Design the top plate of a pump: it joins four guide shafts and carries the motor that drives the pistons.

Datum: centre of its underside; z up.

- Shafts: 8 mm, at x = ±62.5, y = ±27, ending at z = 2 with M4 threads.
- Motor on top: NEMA 17, 22 mm pilot 2 mm long, M3 threads at x and y = ±15.5, 4.5 mm deep.
- The moving plate below rises until its bearing flanges meet the underside. Screw heads around its nut then reach z = 1.5 within a 21.5 mm circle.
- Eight M3 socket screws in those flanges, at x = ±62.5, y = ±15 and ±39, must be tightened with this plate fitted.
- A 3 mm flag pin rises to z = 12 at x = 36, y = -18. Its sensor sits on top, with M3 screws at x = 26.5 and 45.5, y = -13.
- Cable post: M4 stud at x = 40, y = 36.
- Room: x = ±74.

The motor pushes up with 500 N at worst. 300 a year.

The plate ties the shaft tops together and takes the motor's thrust. I mill it from 6061-T6, 146 x 88 x 8 mm. Half the thrust at each side, 250 N over the 47 mm from motor screws to shafts, gives 11,750 N mm. Through the middle, counting only the metal outside the central relief, that is about 17.5 MPa.

Seats 2 mm deep locate the shafts. A 22.04 mm bore centres the motor on the same setup, so the screw stands midway between them.

Below the motor, a relief 25 mm wide and 3 mm deep clears the nut's screw heads at the top of the stroke. The motor's own screws come from below, with sunk heads.

Eight 6.2 mm holes let a driver reach the bearing screws, and a 5.5 mm hole passes the flag. The sensor and post screw into threads through the plate.

CAD program (FreeCAD, mm):

```python
"""Motor plate."""

import FreeCAD as App
import Part
from FreeCAD import Vector

SIDES = (-1, 1)
CLEARANCE = {2.5: 2.7, 3: 3.4, 4: 4.5, 5: 5.5, 6: 6.6}
COUNTERBORE = {2.5: 5, 3: 6.5, 4: 8, 5: 10, 6: 11}


def pairs(x, *others):
    return [(side * x, other) for side in SIDES for other in others]


def corners(x, y):
    return pairs(x, -y, y)


def placed(place, spots):
    return [(place[0] + x, place[1] + y) for x, y in spots]


def sink(d):
    return d + 0.5


NEMA17, NEMA17_PILOT = corners(15.5, 15.5), 22
PILOT_PLAY = 0.04
BLOCK_W = 88
DRIVE_L = 146
SHAFTS = corners(62.5, 27)
SHAFT_D = 8
SHAFT_SEATS = (5, 2)
BUSHING_HOLES = [(0, -12), (0, 12)]
DRIVER_HOLE = 6.2
BUSHING_SCREWS = [spot for shaft in SHAFTS for spot in placed(shaft, BUSHING_HOLES)]
MOTOR_PLATE_T = 8
NUT_RELIEF = (25, 3)
DOSE_FLAG, HEAD_POST = (36, -18), (40, 36)
FLAG_HOLE = 5.5
SENSOR_HOLES = pairs(9.5, 5)


def slab(size, height, z=0):
    """A rounded rectangle (length, width, radius), extruded from z."""
    length, width, radius = size
    box = Part.makeBox(length, width, height, Vector(-length / 2, -width / 2, z))
    upright = [e for e in box.Edges if e.BoundBox.ZLength > height / 2]
    return box.makeFillet(radius, upright)


def drilled(part, spots, d, depth):
    """Holes from the underside (z = 0) upwards."""
    for x, y in spots:
        part = part.cut(Part.makeCylinder(d / 2, depth, Vector(x, y, 0)))
    return part


def counterbored(part, spots, d, depth):
    part = drilled(part, spots, CLEARANCE[d], depth)
    return drilled(part, spots, COUNTERBORE[d], sink(d))


plate = slab((DRIVE_L, BLOCK_W, 6), MOTOR_PLATE_T)
plate = drilled(plate, SHAFTS, SHAFT_D, SHAFT_SEATS[1])
plate = drilled(plate, SHAFTS, CLEARANCE[4], MOTOR_PLATE_T)
plate = drilled(plate, [(0, 0)], NEMA17_PILOT + PILOT_PLAY, MOTOR_PLATE_T)
plate = drilled(plate, [(0, 0)], *NUT_RELIEF)
plate = counterbored(plate, NEMA17, 3, MOTOR_PLATE_T)
plate = drilled(plate, BUSHING_SCREWS, DRIVER_HOLE, MOTOR_PLATE_T)
plate = drilled(plate, [DOSE_FLAG], FLAG_HOLE, MOTOR_PLATE_T)
plate = drilled(plate, placed(DOSE_FLAG, SENSOR_HOLES), 3, MOTOR_PLATE_T)
plate = drilled(plate, [HEAD_POST], 4, MOTOR_PLATE_T)

result = plate
Part.show(result)
```
